This plate joins a 55 kg lapping head, with 10 kg of payload, to a robot's flange and forms the head's rear wall. Datum: the flange's axis and face.

- Flange: ISO 9409-1-160-6-M10. A 100 ring stands 5.8 proud, and a 10 mm dowel sits 80 above the axis. Four leads come through the middle; their grommet is 50 across.
- Inside, three decks, 15 thick, butt on the plate, which may take 25 of depth. Their centres lie at +127.5, -182.5 and -392.5, with M6 threads at ±130.
- A 3 mm sheet hoop surrounds the head: 460 wide from +235 to -285, tapering to 300 at -475. It needs a splash-tight joint with a 3 x 3 foam strip.
- A slurry nozzle's holder goes outside, with two M6 screws at ±20, 430 below the axis.

The case must breathe through the flange, and the air valve inside the case exhausts that way too. Weight counts, as the wrist carries it. Two a year.

All the head's weight passes through this plate, about 65 kg x 9.81 x 0.1 m = 64 N m at the flange, yet most of its area only keeps slurry out. I mill it from 25 mm 6061-T6 and leave full thickness only where load runs.

A 200 wide boss backs the flange, and a land at least 28 high backs each deck. Between them, pockets go down to a 6 mm skin with 12 mm corners. The six M10 heads sink 10 mm into the inner face. The deck screws sink into the outer one.

A recess 100 across and 6 deep takes the centring ring. The 50 hole holds the grommet, and a 6.6 vent, 35 above the axis, lies inside the ring, away from slurry. The rim steps in by 3.4 for the last 5 mm, which makes the rebate for foam and hoop. Two blind M6 threads take the nozzle. An 18 mm bevel eases the outer edge.

CAD program (build123d, mm):

```python
"""Head back."""

import math
from functools import cache
from typing import NamedTuple
from build123d import *

UP, DOWN, AHEAD, BACK, LEFT, RIGHT = (Vector(v) for v in ((0, 0, 1), (0, 0, -1), (1, 0, 0), (-1, 0, 0), (0, 1, 0), (0, -1, 0)))
HERE = Location()
ALONG_X = Rot(0, 90, 0)
CUT = Mode.SUBTRACT
SMALL_HOLE = 6.6
THREAD = {3: (0.5, 2.5, 3.4, 6.5, 5.5, 2.5), 4: (0.7, 3.3, 4.5, 8.2, 7, 3), 5: (0.8, 4.2, 5.5, 9.5, 8.5, 4), 6: (1, 5, 6.6, 11.5, 10, 5),
          8: (1.25, 6.8, 9, 15, 13, 6), 10: (1.5, 8.5, 11, 18, 16, 8), 12: (1.75, 10.2, 13.5, 21, 18, 10), 16: (2, 14, 17.5, 26, 24, 14),
          20: (2.5, 17.5, 22, 33, 30, 17)}
WASHER = {8: (8.4, 16, 1.6), 10: (10.5, 20, 2), 12: (13, 24, 2.5), 16: (17, 30, 3)}  # ISO 7089, 300 HV: bore, outside, thickness


def grid(xs, ys, zs):
    return [Vector(x, y, z) for x in xs for y in ys for z in zs]


def both(*values):
    return [s * v for v in values for s in (-1, 1)]


def ring(pcd, count, z=0, start=None):
    """A bolt circle about Z; it starts half a step from X unless told otherwise."""
    start = 180 / count if start is None else start
    return [Vector(pcd / 2, 0, z).rotate(Axis.Z, start + k * 360 / count) for k in range(count)]


def toward(point, way):
    return Plane(origin=point, z_dir=way).location


def turn(place, way):
    return (place * Pos(way)).position - place.position


class Bolts(NamedTuple):
    """A pattern of screws: their points on the joint face, and the way to their heads."""
    points: list
    way: Vector
    m: int
    length: int
    grip: float  # from the joint face to the heads
    sunk: float = 0  # depth of the counterbores
    button: bool = False
    washer: bool = False

    def at(self, place):
        return self._replace(points=[(place * Pos(p)).position for p in self.points], way=turn(place, self.way))

    def seats(self):
        return [toward(p, self.way) for p in self.points]

    @property
    def head(self):
        return self.grip + (WASHER[self.m][2] if self.washer else 0)

    @property
    def depth(self):
        return math.ceil(self.length - self.head + 1.5 * THREAD[self.m][0])


MILL_R = 12
TOOL_D = 200
TOOL_BOLTS = Bolts(ring(160, 6, 0, 30), UP, 10, 30, 15, 10)  # ISO 9409-1-160-6-M10
TOOL_PILOT = 100
TOOL_DOWEL = Vector(-80, 0, 0)
HEAD_HALF = 230
HEAD_TOP = 235
HEAD_KNEE = -285
HEAD_FOOT = 150
HEAD_BOTTOM = -475
HEAD_R = 30
HEAD_BEVEL, HEAD_EDGE, HEAD_PLATE, HEAD_SKIN, RIM = 18, 20, 25, 6, 3
HEAD_WAY = 50
HEAD_RECESS = 6
HEAD_VENT = Vector(-35, 0, 0)  # inside the centring ring: the case breathes, and the valve exhausts, through the hollow wrist
DECK = 15
DECKS = {"lower": (-400, 176), "middle": (-190, HEAD_HALF - RIM), "upper": (120, HEAD_HALF - RIM)}  # underside and half length
DECK_BOLTS = Bolts(grid([HEAD_PLATE], both(130), [z + DECK / 2 for z, _ in DECKS.values()]), BACK, 6, 30, 18, 7)
NOZZLE_BOLTS = Bolts(grid([0], both(20), [-430]), BACK, 6, 12, 4)  # for the holder of the slurry's hose and nozzle


def rod(d, z0, z1, at=(HERE,), mode=Mode.ADD):
    with Locations(*[(Pos(a) if isinstance(a, Vector) else a) * Pos(0, 0, (z0 + z1) / 2) for a in at]):
        Cylinder(d / 2, abs(z1 - z0), mode=mode)


def bore(d, z0, z1, at=(HERE,)):
    rod(d, z0, z1, at, CUT)


def clearance(bolts, fitted=0):
    _, _, hole, sink, _, _ = THREAD[bolts.m]
    bore(fitted or hole, 0, bolts.grip, bolts.seats())
    if bolts.sunk:
        bore(WASHER[bolts.m][1] + 2 if bolts.washer else sink, bolts.grip, bolts.grip + bolts.sunk, bolts.seats())


def tapped(bolts, through=0):
    """Threads for the pattern: through so much, or blind with the tap drill two pitches deeper."""
    pitch, drill = THREAD[bolts.m][:2]
    bore(bolts.m, -(through or bolts.depth), 0, bolts.seats())
    if not through:
        bore(drill, -bolts.depth - math.ceil(2 * pitch), -bolts.depth, bolts.seats())


HEAD_CORNERS = [(HEAD_HALF, HEAD_TOP), (HEAD_HALF, HEAD_KNEE), (HEAD_FOOT, HEAD_BOTTOM)]


def head_plan(inset, x):
    with BuildSketch(Plane.YZ.offset(x)) as plan:
        Polygon(*HEAD_CORNERS[::-1], *[(-y, z) for y, z in HEAD_CORNERS], align=None)
        if inset:
            offset(amount=-inset, kind=Kind.INTERSECTION)
        fillet(plan.vertices(), max(HEAD_R - inset, MILL_R))
    return plan.sketch


def head_pockets(boss):
    """The pockets that lighten a head plate between the decks' lands"""
    with BuildSketch(Plane.YZ.offset(HEAD_SKIN)) as pockets:
        lands = [z + DECK / 2 for z, _ in DECKS.values()]
        wide = HEAD_HALF - 26
        Polygon((-155, lands[0] + 14), (155, lands[0] + 14), (wide, HEAD_KNEE + 15), (wide, lands[1] - 14), (-wide, lands[1] - 14), (-wide, HEAD_KNEE + 15), align=None)
        for y, z in [((-wide, wide), (lands[2] + 14, HEAD_TOP - 26))] + [(y, (lands[1] + 14, lands[2] - 14)) for y in ([(-wide, -TOOL_D / 2), (TOOL_D / 2, wide)] if boss else [(-wide, wide)])]:
            with Locations((sum(y) / 2, sum(z) / 2)):
                Rectangle(y[1] - y[0], z[1] - z[0])
        fillet(pockets.vertices(), MILL_R)
    return pockets.sketch


@cache
def make_head_plate(mounted):
    with BuildPart() as plate:
        extrude(head_plan(0, 0), amount=HEAD_EDGE, dir=AHEAD)
        chamfer(plate.edges().group_by(Axis.X)[0], HEAD_BEVEL)
        extrude(head_plan(RIM + 0.4, HEAD_EDGE), amount=HEAD_PLATE - HEAD_EDGE, dir=AHEAD)
        extrude(head_pockets(mounted), amount=HEAD_PLATE, dir=AHEAD, mode=CUT)
        clearance(DECK_BOLTS)
        if mounted:
            clearance(TOOL_BOLTS.at(ALONG_X))
            bore(TOOL_PILOT, 0, HEAD_RECESS, [ALONG_X])
            bore(HEAD_WAY, 0, HEAD_PLATE, [ALONG_X])
            bore(SMALL_HOLE, 0, HEAD_PLATE, [ALONG_X * Pos(HEAD_VENT)])
            bore(10.02, 0, HEAD_PLATE, [ALONG_X * Pos(TOOL_DOWEL)])
            tapped(NOZZLE_BOLTS)
    return plate.part


result = make_head_plate(True)
```
